- Closes the round back of a robot's elbow over the plugs that trainees disconnect, and completes the housing's shape.
- Datum: the elbow axis at mid-width; x forward, y across, z up. Angles count from +x about the line x 44, z 40.
- Seat on the housing: a cylinder of R111 about that line, from 98° to 186°.
- The skin round it has R118 at mid-width, falls away by 1° toward both sides and is 102 mm wide, with its side edges rounded R6. Toward the top it is bevelled, from y ±51 at z 128 to ±32 at z 157.
- Opening beneath: y ±31, from 110° to 178°.
- Four radial M4 threads, 7 mm deep: at 104°, y ±24, and at 158°, y ±40.
- Taken off often; screw heads may stand at most 1 mm proud.
- 60 a year, painted like the arm.

Seat and skin leave 7 mm of depth. That suits an M4 cap screw: 3 mm of material under the head and 4 mm for the head itself. The skin falls away toward the sides with the casting's draft, so the heads stand up to 0.8 mm proud there.

Only the rim needs the full 7 mm. Over the opening the inside is hollowed within y ±28, to a wall of 3 mm at mid-width and, with the draft, 2.5 mm at the hollow's sides, which saves weight on a moving joint. The solid rim left round the hollow carries all four screws.

The outside continues the housing's own surface, bevels and rounded edges included, so nothing steps at the joint. At each end 0.2° is left free, about 0.4 mm, for paint and casting tolerance.

A mould for this double-curved shape would not pay at 60 a year. It is printed in PA12 powder, smoothed and painted.

CAD program (build123d, mm):

```python
"""Elbow cover."""

import math
from collections import namedtuple
from functools import cache
from build123d import *

DRAFT = 1
COVER_WALL = 3
ELBOW_HALF = 51
ELBOW_R = 70
ELBOW_TOP = 158
ELBOW_BELLY = 40
ELBOW_FRONT = 146
CREST_X, CREST_R, CREST_COVER, CREST_FROM, CREST_TO, CREST_OPEN = 44, 118, 7, 98, 186, 31  # the round back and its cover; angles from +x
PITCH = {2.5: 0.45, 3: 0.5, 4: 0.7, 5: 0.8, 6: 1, 8: 1.25, 10: 1.5, 12: 1.75}
CLEAR = {2.5: 2.9, 3: 3.4, 4: 4.5, 5: 5.5, 6: 6.6, 8: 9, 10: 11}
X, Y, Z = Vector(1, 0, 0), Vector(0, 1, 0), Vector(0, 0, 1)
UNIT, HERE = {"X": X, "Y": Y, "Z": Z}, Location()


def sin(degrees):
    return math.sin(math.radians(degrees))


def cos(degrees):
    return math.cos(math.radians(degrees))


def tan(degrees):
    return math.tan(math.radians(degrees))


def polar(radius, angle, centre=(0, 0)):
    return centre[0] + radius * cos(angle), centre[1] + radius * sin(angle)


Corner = namedtuple("Corner", "start end centre outward angle radius")


def corner(before, at, after, radius):
    """The arc that rounds a corner."""
    before, at, after = Vector(before), Vector(at), Vector(after)
    back, ahead = (before - at).normalized(), (after - at).normalized()
    angle, inward = 180 - back.get_angle(ahead), (back + ahead).normalized()
    reach = radius * tan(angle / 2)
    return Corner(at + back * reach, at + ahead * reach, at + inward * (radius / cos(angle / 2)), -inward, angle, radius)


def outline(*points):
    """A closed sketch through (u, v) or (u, v, corner radius)."""
    spans, edges = [], []
    for k, point in enumerate(points):
        at = Vector(point[:2])
        spans.append(corner(points[k - 1][:2], at, points[(k + 1) % len(points)][:2], point[2]) if point[2:] and point[2] else Corner(at, at, at, at, 0, 0))
    for this, following in zip(spans, spans[1:] + spans[:1]):
        if this.radius:
            edges.append(Edge.make_three_point_arc(this.start, this.centre + this.outward * this.radius, this.end))
        if (following.start - this.end).length > 1e-5:
            edges.append(Edge.make_line(this.end, following.start))
    face = Face(Wire(edges))
    return face if face.normal_at().Z > 0 else -face


def disc(diameter, centre=(0, 0)):
    return Face(Wire.make_circle(diameter / 2, Plane((*centre, 0))))


def sector(centre, radius, start, end):
    arc = [polar(radius, a, centre) for a in (start, (start + end) / 2, end)]
    return Face(Wire([Edge.make_line(centre, arc[0]), Edge.make_three_point_arc(*arc), Edge.make_line(arc[2], centre)]))


def level(axis, at):
    """The sketch plane across an axis: u, v are y, z across X; x, z across Y; x, y across Z."""
    return {"X": Plane.YZ.offset(at), "Y": Plane.XZ.offset(-at), "Z": Plane.XY.offset(at)}[axis].location


def turned_by(frame, way):
    return (frame * Pos(way)).position - frame.position


def pad(axis, sketch, start, end, mode=Mode.ADD, frame=HERE):
    """Extrudes a sketch along an axis from one level to another."""
    extrude([frame * level(axis, start) * face for face in sketch.faces()], amount=abs(end - start), dir=turned_by(frame, UNIT[axis] * (end - start)), mode=mode)


def pocket(axis, sketch, start, end, frame=HERE):
    pad(axis, sketch, start, end, Mode.SUBTRACT, frame)


def keep(axis, sketch, start, end):
    pad(axis, sketch, start, end, Mode.INTERSECT)


def blend(axis, sections, mode=Mode.ADD, ruled=True):
    """Lofts through (level, sketch) pairs."""
    add(Solid.make_loft([(level(axis, at) * sketch.faces()[0]).outer_wire() for at, sketch in sections], ruled), mode=mode)


def facing(at, way):
    """A frame at a point, with z along a direction."""
    way = Vector(way).normalized()
    return Plane(at, x_dir=X if abs(way.X) < 1e-6 else Y if abs(way.Y) < 1e-6 else None, z_dir=way).location


Bore = namedtuple("Bore", "at along d depth kind")  # kind: plain, drill (never laser cut), flat (counterbore), ream (through), pin (reamed blind), tap or fine (through), or blind (tapped)


def bores(places, diameter, depth, kind="plain"):
    return [Bore(at, along, diameter, depth, kind) for at, along in places]


def drill(holes):
    """Cuts the holes; a blind thread has three pitches of core hole and the drill's point under it."""
    tools = []
    for at, along, d, depth, kind in holes:
        profile = [(0, -0.01), (d / 2, -0.01), (d / 2, depth), (0, depth)]
        if kind == "blind":
            r, full = (d - PITCH[d]) / 2, depth + 3 * PITCH[d]
            profile[3:] = [(r, depth), (r, full), (0, full + r / tan(59))]
        elif kind == "pin":
            r = d / 2 - 0.04
            profile[2:] = [(d / 2, depth + 1), (r, depth + 1), (r, depth + 2), (0, depth + 2 + r / tan(59))]
        tools.append(facing(at, along) * Solid.revolve(Plane.XZ.location * outline(*profile), 360, Axis.Z))
    for kind in {hole.kind for hole in holes}:
        add([tool for tool, hole in zip(tools, holes) if hole.kind == kind], mode=Mode.SUBTRACT)


def drafted(sketch_of, half, mode=Mode.ADD):
    """A body across y that narrows by the draft from its middle; sketch_of(inset) gives its outline."""
    blend("Y", [(-half, sketch_of(half * tan(DRAFT))), (0, sketch_of(0)), (half, sketch_of(half * tan(DRAFT)))], mode)


CREST = (CREST_X, ELBOW_TOP - CREST_R)
CREST_SCREWS = [(angle, s * y) for angle, y in ((104, 24), (158, 40)) for s in (-1, 1)]


def crest_row(radius):
    return [(Vector(polar(radius, a, CREST)[0], y, polar(radius, a, CREST)[1]), Vector(-cos(a), 0, -sin(a))) for a, y in CREST_SCREWS]


def nose_section(inset=0, belly=ELBOW_BELLY, ear=0):
    """The eight-sided section of the elbow's nose, in y and z."""
    w, top, foot, lean = ELBOW_HALF - inset, ELBOW_TOP - inset, belly + inset, inset * 0.6
    under, over, r = w - 24 + lean, w - 19 + lean, 10 - inset
    half = [(under, foot + under * tan(DRAFT), r), (w, foot + 28 - lean, r), (w, top - 30 + lean, r), (over, top - over * tan(DRAFT), r)]
    if ear:
        half[-1] = (w - 19 * (30 + ear) / 30, top + ear, 30)
    return outline((0, foot), *half, *[(0, top)] * (not ear), *((-y, z, r) for y, z, r in half[::-1]))


def elbow_side(inset):
    """The side outline: the boss round the elbow axis, the round back and the nose."""
    r, crest, top, belly, front = ELBOW_R - inset, CREST_R - inset, ELBOW_TOP - inset, ELBOW_BELLY + inset, ELBOW_FRONT + 30
    touch = math.degrees(math.atan2(CREST[1], CREST[0])) + math.degrees(math.acos((ELBOW_R - CREST_R) / math.hypot(*CREST)))
    waist = math.degrees(math.asin((ELBOW_BELLY - 20) / (ELBOW_R + 20)))
    hollow = polar(ELBOW_R + 20, waist)
    return Face(Wire([Edge.make_line((front, top), (CREST_X, top)), Edge.make_three_point_arc((CREST_X, top), polar(crest, 150, CREST), polar(crest, touch, CREST)), Edge.make_line(polar(crest, touch, CREST), polar(r, touch)),
                      Edge.make_three_point_arc(polar(r, touch), (0, -r), polar(r, waist)), Edge.make_three_point_arc(polar(r, waist), polar(20 + inset, 135, hollow), (hollow[0], belly)),
                      Edge.make_line((hollow[0], belly), (front, belly)), Edge.make_line((front, belly), (front, top))]))


@cache
def elbow_body(inset=0):
    """The skin, or the room inside a wall; both run on past the front."""
    with BuildPart() as nose_part:
        pad("X", nose_section(inset), 0, ELBOW_FRONT + 30)
        pad("X", nose_section(inset, -150), -100, 0)
        drafted(lambda draft: disc(2 * (ELBOW_R + 2 - inset - draft)), ELBOW_HALF - inset)
    with BuildPart() as body:
        edge, half = 6 - inset, ELBOW_HALF - inset
        extrude(level("Y", 0) * elbow_side(inset), amount=half, taper=DRAFT)
        fillet([e for e in body.edges() if abs(abs(e.center().Y) - half) < 0.01 and e.center().X < ELBOW_FRONT + 28], edge if inset == 0 else 3)
        mirror(about=Plane.XZ)
        add(nose_part.part, mode=Mode.INTERSECT)
    return body.part


CREST_SEAT = CREST_R - CREST_COVER + 3

with BuildPart() as cover:
    add(elbow_body())
    keep("Y", sector(CREST, 150, CREST_FROM + 0.2, CREST_TO - 0.2) - disc(2 * (CREST_R - CREST_COVER), CREST), -60, 60)
    pocket("Y", sector(CREST, CREST_R - COVER_WALL, CREST_FROM + 12, CREST_TO - 8), 3 - CREST_OPEN, CREST_OPEN - 3)
    drill(bores(crest_row(CREST_SEAT), CLEAR[4], 4) + bores(crest_row(CREST_SEAT + 10), 8.5, 10, "flat"))

result = cover.part
```
